Two soft gaskets push a robot vacuum's dust bin upward with 25 N. A catch on each side holds it down. Origin on the floor at the bin's middle; x outward, z up; mm. Both sides use the same piece.

- Bin's lug: upper face z 50.5, outer edge x 59.2, 30 long.
- Mounting boss on the base: top z 19, at x 52, with a pilot for a 2.6 screw. The room over it ends at z 23.6.
- From z 23.6 to 62 the catch stands in a shaft, at least x 57.1 to 67.4 and 17 long, wider toward the top.
- A wall at x 66.9 rises to z 59.
- Pushing the bin down must engage the catch by itself.
- A finger from above must free it with 5 N or less.
- Thousands of cycles, in dust.
- 200,000 a year.

One acetal moulding makes foot, spring and barb, since acetal bends repeatedly without tiring.

The spring is an upright strip, 16 wide and 2 thick. Its barb overlaps the lug by 1.4. Half the gasket force, 12.5 N, pulls about 2 inside the strip's middle and bends it out by 0.36, so about 1.0 of grip remains.

At the top, 41 above the foot, a finger pushing outward needs 2.3 N to bend that 1.0 away, and 1.8 N for friction at 0.2: about 4 N. The root then sees less than 20 MPa.

The barb's upper side slopes, so the descending bin pushes it aside. The strip's top also slopes, at 45°, and a finger pressing down on it drives the catch outward. Straight down, with the same friction on the slope, that takes over 6 N, more than the 5 allowed, so the finger must push outward too.

The 2.2 foot takes one screw. The piece is moulded on its side and parted along its middle, which forms barb and slopes without slides; the screw's hole needs one.

CAD program (CadQuery, mm):

```python
"""Bin catch. Holds the bin down on its gaskets; a finger on the sloping top bends it outward."""

import cadquery as cq

Z_DECK = 62
CLEAR = 3

BIN_W = 112
Z_LUGS, BIN_LUG, BIN_LUG_T, CATCH_W, CATCH_T, CATCH_GRIP, Z_CATCH_FOOT = 48.5, 3.2, 2, 16, 2, 1.4, 19
CATCH_SCREW_X = 52

CATCH_X, CATCH_TOE, CATCH_FOOT_T = BIN_W / 2 + BIN_LUG + 0.3, CATCH_SCREW_X - 4.5, 2.2

x0, x1, foot, barb, top = CATCH_X, CATCH_X + CATCH_T, Z_CATCH_FOOT + CATCH_FOOT_T, Z_LUGS + BIN_LUG_T, Z_DECK + 0.3
tip = x0 - 0.3 - CATCH_GRIP

side = (
    cq.Workplane("XZ")  # sketch (x, z), depth along -y
    .moveTo(CATCH_TOE, Z_CATCH_FOOT)
    .lineTo(x1 - 1.5, Z_CATCH_FOOT)
    .tangentArcPoint((x1, Z_CATCH_FOOT + 1.5), relative=False)
    .lineTo(x1, top - 5.8)
    .lineTo(x1 + 3.5, top - 2.3)
    .lineTo(x1 + 3.5, top)
    .lineTo(x1 + 1.9, top)
    .lineTo(x1 + 1.9, top - 1.4)
    .lineTo(x0, top - 5.3)
    .lineTo(x0, barb + 4)
    .lineTo(tip, barb + 0.6)
    .lineTo(tip, barb)
    .lineTo(x0, barb)
    .lineTo(x0, foot + 1)
    .tangentArcPoint((x0 - 1, foot), relative=False)
    .lineTo(CATCH_TOE, foot)
    .close()
)
part = side.extrude(CATCH_W / 2, both=True, taper=0.5)

screw_hole = (
    cq.Workplane("XY", origin=(CATCH_SCREW_X, 0, Z_CATCH_FOOT - 1))
    .circle(CLEAR / 2)
    .extrude(CATCH_FOOT_T + 2)
)

result = part.cut(screw_hole)
```
